An idler roller presses on the back of a drive belt in a powered ankle, and this slide carries its axle. Origin: the axle's centre, with x rearward and y up; z is measured from the product's mid-plane.

- The slide lies on a flat frame web at z 2 and moves 4 mm either way along x.
- Two M3 lock screws with 7 mm washers enter the web at (−15.4, ±8.4).
- More threads open in the web at (−15.4, ±15.4). Leave them uncovered.
- An M3 set screw comes from the front at y 0, z 3.6 and pushes the slide rearward.
- The axle has an 8.03 mm shank and must be fast in the slide. The roller turns from z 7.6 outward.
- The belt pushes the roller forward with about 310 N, plus pretension, centred at z 15.4.

Front to back there is room from x −29 to 12. Ten a year, used indoors.

The belt pushes well above the web, and the set screw pushes back close to it. The 11.8 mm between them bends the slide with 3.7 N m before pretension, which would tip the roller and let the belt wander.

So the base is a thin plate, 2.5 mm, with a spine on top from the set screw to the axle. The spine brings the height to 5 mm and is about 9 mm wide at its narrowest. Even without the base to either side that is about 100 MPa, or 200 MPa if pretension doubled the push, well under the 500 MPa or so at which 7075-T6 yields. It ends 0.6 mm below the roller.

The axle is pressed into the full 5 mm. Each lock slot is 3.4 mm wide and lets the slide move its 8 mm. The base is 24 mm wide in all, so it carries the washers and stays clear of the other threads. Two flat levels and one bore make it a simple milled part.

The part in build123d (millimetres):

```python
"""Left idler slide."""

import math
from build123d import *

LEAD_IN = 0.3
WEB = 2
SLIDE_HOLES = {1: [(-15.4, 8.4)], -1: [(-15.4, 15.4)]}
SLIDE_TRAVEL = 8
PLATE_TOP = 4.5
SLIDE_FRONT = -23
SLIDE_TOP = 7
AXLE_SHANK = 8


def polar(radius, degrees, about=(0, 0)):
    return about[0] + radius * math.cos(math.radians(degrees)), about[1] + radius * math.sin(math.radians(degrees))


def runs(rings):
    """The straight runs from each ring to the next: start, end and heading."""
    found = []
    for (x0, y0, r0), (x1, y1, r1) in zip(rings, rings[1:] + rings[:1]):
        heading = math.degrees(math.atan2(y1 - y0, x1 - x0) - math.asin((r1 - r0) / math.hypot(x1 - x0, y1 - y0)))
        found.append((polar(r0, heading - 90, (x0, y0)), polar(r1, heading - 90, (x1, y1)), heading))
    return found


def wrap_angle(radius, arrives, leaves):
    return (leaves - arrives) % 360 if radius > 0 else -((arrives - leaves) % 360)


def outline(rings):
    """The face inside a line drawn taut round the rings; a radius of 0 is a corner."""
    straight, edges = runs(rings), []
    for k, (x, y, r) in enumerate(rings):
        (_, arrival, arrives), (start, end, leaves) = straight[k - 1], straight[k]
        if r:
            edges.append(Edge.make_three_point_arc(arrival, polar(r, arrives - 90 + wrap_angle(r, arrives, leaves) / 2, (x, y)), start))
        edges.append(Edge.make_line(start, end))
    return Face(Wire(edges))


def rounded(corners):
    """A polygon whose corners are (x, y) or (x, y, radius)."""
    rings = []
    for k, corner in enumerate(corners):
        here, radius = Vector(corner[:2]), corner[2] if len(corner) > 2 else 0
        back, on = ((Vector(other[:2]) - here).normalized() for other in (corners[k - 1], corners[(k + 1) % len(corners)]))
        turn = on.cross(back).Z
        centre = here + (back + on) * (radius / abs(turn)) if radius else here
        rings.append((centre.X, centre.Y, math.copysign(radius, turn)))
    return outline(rings)


def slot(a, b, width):
    return outline([(*a, width / 2), (*b, width / 2)])


def paired(points, about=(0, 0)):
    return [(about[0] + x, about[1] + way * y) for x, y in points for way in (1, -1)]


def pad(face, start, end, on=Plane.XY, mode=Mode.ADD):
    extrude(on.offset(start) * face, amount=end - start, dir=on.z_dir, mode=mode)


def pocket(face, start, end, on=Plane.XY):
    pad(face, start, end, on, Mode.SUBTRACT)


def turned(profile, at=(0, 0), on=Plane.XY, mode=Mode.ADD):
    """A revolve of corners (diameter, z) or (diameter, z, radius)."""
    place = on.location * Pos(*at)
    revolve(place * (Plane.XZ * rounded([(d / 2, *rest) for d, *rest in profile])), Axis(place.position, on.z_dir), mode=mode)


def seat(diameter, floor, mouth, at=(0, 0), on=Plane.XY):
    """A finished bore with its lead-in."""
    turned([(0, floor), (diameter, floor), (diameter, mouth - math.copysign(LEAD_IN, mouth - floor)), (diameter + 2 * LEAD_IN, mouth), (0, mouth)], at, on, Mode.SUBTRACT)


def lock_slots(points, travel, start, end):
    for x, y in paired(points):
        pocket(slot((x - travel / 2, y), (x + travel / 2, y), 3.4), start, end)


way = 1

half = SLIDE_HOLES[way][0][1] + 3.6
with BuildPart() as slide:
    pad(outline([(SLIDE_FRONT + 3.5, 3.5 - half, 3.5), (-11, 3.5 - half, 3.5), (0, 0, 7.5), (-11, half - 3.5, 3.5), (SLIDE_FRONT + 3.5, half - 3.5, 3.5)]), WEB, PLATE_TOP)
    pad(outline([(SLIDE_FRONT, -4.5, 0), (-6.8, -7.7, -3.2), (0, 0, 7), (-6.8, 7.7, -3.2), (SLIDE_FRONT, 4.5, 0)]), PLATE_TOP, SLIDE_TOP)  # spine from the set screw to the axle
    seat(AXLE_SHANK, WEB, SLIDE_TOP)
    lock_slots(SLIDE_HOLES[way], SLIDE_TRAVEL, WEB, PLATE_TOP)
    if way < 0:  # not in this slide: only its right-hand twin has slots over the ends of this one's screws
        for x, y in paired(SLIDE_HOLES[1]):
            pocket(slot((x - SLIDE_TRAVEL / 2 + 1, y), (x + SLIDE_TRAVEL / 2 + 1, y), 5.4), WEB, SLIDE_TOP)

result = slide.part
```
